Two magnetic angle sensors sit side by side in a robot joint, and one magnet disturbs the other's chip. Design the screen between them.

Datum: the common axis, and z = 0 at the rear faces of both magnets.

- Source: a disc magnet, 4 mm across, from z = -2 to 0, in a holder of 5.5 mm diameter that turns with the output.
- To be protected: a chip 3 mm square, 9.5 mm off the axis, its face at z = 1.1. It reads a ring magnet of 13 mm bore on the rotor.
- The disc magnet's own chip, also 3 mm square, is centred on the axis at the same height and must still see it.
- Seat: an 11 mm bore in the rotor, from z = -3 to 0.
- The circuit board begins at z = 2. Rotor speed is 4,560 rpm.
- 1,500 a year.

Stray field is best caught close to its source, so the screen is a steel sleeve round the disc magnet. It is 4 mm long, from z = -3 to 1, and so reaches 1 mm past the magnet at both ends. The rear millimetre stands proud of the rotor, between the magnet and the off-axis chip, and still leaves 1 mm to the board.

The bore is 8 mm. That gives 1.25 mm round the holder, which turns at another speed, and leaves the view from the magnet to its own chip open. The outside is 10.95 mm, for a bonded fit in the 11 mm seat, so the wall is about 1.5 mm.

Mild steel S235 draws the field in; aluminium or austenitic stainless would let it through. The sleeve is turned from bar and zinc plated.

The model, in OpenSCAD:

```openscad
// Encoder shield. Here z = 0 is its front end, which lies at z = -3 from the brief's datum.

$fn = 96;

BOND = 0.05;
BREAK = 0.2;  // broken edge
SHIELD_BORE = 8;
SHIELD_D = 11;
SHIELD_L = 4;

module plain_ring(bore, outer, length, edge) {
    wall = (outer - bore) / 2;

    rotate_extrude()
        translate([bore / 2, 0])
            hull() {
                translate([edge, 0]) square([wall - 2 * edge, length]);
                translate([0, edge]) square([wall, length - 2 * edge]);
            }
}

plain_ring(SHIELD_BORE, SHIELD_D - BOND, SHIELD_L, BREAK);
```
